- Carries the lift of one panel of a submersible's tail wing into the shaft that tilts it.
- Datum: the boat's centreline, measured out along the shaft's axis.
- Shaft: nickel-plated steel, 40 mm diameter, ending 230 mm out, with M12 threads across it at 120 and 190 mm.
- The panel runs from 72 to 1190 mm out. Its two skins are flat inside, 52 mm apart, and get bonded to this part.
- Screws come in through both skins.
- Lift at 5 knots: 3.1 kN, centred 620 mm out, up or down.
- Immersed in seawater to 6000 m.
- Four a year make two boats.

The spar has to fill the 52 mm between the skins, grip the shaft and spread its load into the bond. A solid 6061-T6 bar does all three, and at this size solid costs little weight.

It starts at the panel's root, 72 mm out, and is 450 mm long and 100 mm wide. That gives 450 cm² of bond on each skin. At the shaft's end the moment is 3.1 × 0.39 = 1.2 kN m. Less the bore, the section modulus is about 40,000 mm³, so that is only 30 MPa.

The bore is 40.5 mm, for an easy fit on the shaft, and 160 mm deep, 2 mm beyond the shaft's end. It leaves 5.75 mm of metal above and below. Two 13.5 mm holes go right through at 120 and 190 mm, so that screws from both faces reach the threads. The bar is sawn from 100 × 60 mm flat, milled to 52 mm, drilled, then anodised. Seawater fills the bore, and bare aluminium would corrode there against the steel shaft, so the shaft and screws also go in with anti-corrosion grease.

The model, in CadQuery:

```python
"""Wing spar."""

import cadquery as cq

FOIL_WALL = 6
WING_ROOT = 72
WING_HALF = 32
SPAR = (100, 450)
WING_SHAFT_D, WING_SHAFT_HALF, WING_BOLT_Y = 40, 230, (120, 190)
CLEAR = {3: 3.4, 5: 5.5, 6: 6.6, 8: 9, 10: 11, 12: 13.5, 16: 17.5, 20: 22}
SPAR_T = 2 * (WING_HALF - FOIL_WALL)


def make_wing_spar():
    return (
        cq.Workplane("XY", origin=(0, WING_ROOT, 0))
        .box(SPAR[0], SPAR[1], SPAR_T, centered=(True, False, True))
        .copyWorkplane(cq.Workplane("XZ", origin=(0, WING_ROOT, 0)))
        .hole(WING_SHAFT_D + 0.5, WING_SHAFT_HALF - WING_ROOT + 2)
        .copyWorkplane(cq.Workplane("XY", origin=(0, 0, SPAR_T / 2)))
        .pushPoints([(0, y) for y in WING_BOLT_Y])
        .hole(CLEAR[12], SPAR_T)
    )


result = make_wing_spar()
```
